- Couples the friction disc of a motor's holding brake to the shaft; 4,000 a year.
- Datum: the shaft's shoulder, 11.5 mm across, on which the hub rests; rearward positive.
- Shaft: 9.99 mm across, with a circlip groove starting at 12.
- Key: 3 × 3 × 10, centred at 6, standing 1.2 mm out of the shaft.
- Disc: 4 mm thick, from 5.15 to 9.15, with internal splines of 20 teeth, module 1, 20°, cut 0.1 mm free all round. It must slide up to 0.15 mm each time the brake opens.
- The brake's body and armature surround the hub with 24 mm bores and must not touch it.
- Load: 2.4 N m at standstill, either way. Dry, warm, some lining dust.

The disc decides the outside: 20 teeth of module 1, 22 mm over the tips, which leaves 1 mm to the brake's bores. I run the teeth over the whole 12 mm from shoulder to circlip. A hob then passes straight through, and the disc cannot reach their ends.

The loads are small. At the 10 mm pitch radius 2.4 N m is 240 N; if only five teeth bear, over 4 mm and the 1.6 mm of flank between the rounded root and the tip, that is 7.5 MPa. The key sees 480 N on 7 × 1.2 mm, or 57 MPa. Plain C45 is enough for both, without hardening.

The blank is turned and the bore reamed to 10 mm. The keyway is broached right through, 1.4 mm deep, so the key has 0.2 mm of air above it. Between the keyway's corners and the tooth roots about 2.2 mm of steel remain. Chamfers of 0.5 mm on the tooth ends lead the disc on.

The part in FreeCAD (millimetres):

```python
"""Brake hub."""

import math
import FreeCAD as App
import Part
from FreeCAD import Vector

LEAD_IN = 0.5
EDGE = 0.3
HUB_L = 12
HUB_BORE = 10
SPLINES = 20
SPLINE_MODULE = 1
HUB_KEY = dict(width=3, length=10, in_shaft=1.8, in_hub=1.4)  # DIN 6885 A


def tan(degrees):
    return math.tan(math.radians(degrees))


def polar(r, degrees):
    return Vector(r * math.cos(math.radians(degrees)), r * math.sin(math.radians(degrees)), 0)


def half_section(*points):
    """Half the section of a round piece, from (diameter, z) corners."""
    corners = [Vector(d / 2, 0, z) for d, z in points]
    return Part.Face(Part.makePolygon(corners + corners[:1]))


def ring_section(bore, d, length, inner=0, outer=0, z=0):
    """Half the section of a ring, with chamfers on its inner and outer edges."""
    corners = [(bore + 2 * inner, 0), (d - 2 * outer, 0), (d, outer), (d, length - outer), (d - 2 * outer, length), (bore + 2 * inner, length), (bore, length - inner), (bore, inner)]
    return half_section(*dict.fromkeys((across, z + along) for across, along in corners))


def spline(points):
    curve = Part.BSplineCurve()
    curve.interpolate(points)
    return curve.toShape()


def gear_outline(teeth, module, helix=0, shift=0, play=0):
    """Involute teeth of 20 degrees, in the plane square to the axis; play thickens them all round."""
    pitch_r = teeth * module / math.cos(math.radians(helix)) / 2
    pressure = math.atan(tan(20) / math.cos(math.radians(helix)))
    base_r, tip_r, root_r = pitch_r * math.cos(pressure), pitch_r + module * (1 + shift) + play, pitch_r - module * (1.25 - shift) + play

    def half_tooth(r):
        roll = math.acos(min(base_r / r, 1))
        return math.degrees((math.pi / 2 + 2 * shift * tan(20)) / teeth + play / pitch_r + math.tan(pressure) - pressure - math.tan(roll) + roll)

    start_r, pitch = max(base_r, root_r + 0.4 * module), 360 / teeth
    radii = [start_r + (tip_r - start_r) * k / 4 for k in range(5)]
    edges = []
    for a in (k * pitch for k in range(teeth)):
        edges.append(spline([polar(r, a - half_tooth(r)) for r in radii]))
        edges.append(Part.Arc(polar(tip_r, a - half_tooth(tip_r)), polar(tip_r, a), polar(tip_r, a + half_tooth(tip_r))).toShape())
        edges.append(spline([polar(r, a + half_tooth(r)) for r in reversed(radii)]))
        edges.append(Part.Arc(polar(start_r, a + half_tooth(start_r)), polar(root_r, a + pitch / 2), polar(start_r, a + pitch - half_tooth(start_r))).toShape())
    return Part.Face(Part.Wire(edges))


hub = gear_outline(SPLINES, SPLINE_MODULE).extrude(Vector(0, 0, HUB_L))

# The ring's seam lies in a tooth gap and in the keyway, so that it splits no face
section = ring_section(HUB_BORE, (SPLINES + 2) * SPLINE_MODULE + 0.02, HUB_L, EDGE, LEAD_IN)
section.rotate(Vector(0, 0, 0), Vector(0, 0, 1), 180 / SPLINES)
hub = hub.common(section.revolve(Vector(0, 0, 0), Vector(0, 0, 1), 360))

keyway = Part.makeBox(HUB_BORE / 2 + HUB_KEY["in_hub"], HUB_KEY["width"], HUB_L, Vector(0, -HUB_KEY["width"] / 2, 0))
hub = hub.cut(keyway)

result = hub
Part.show(result)
```
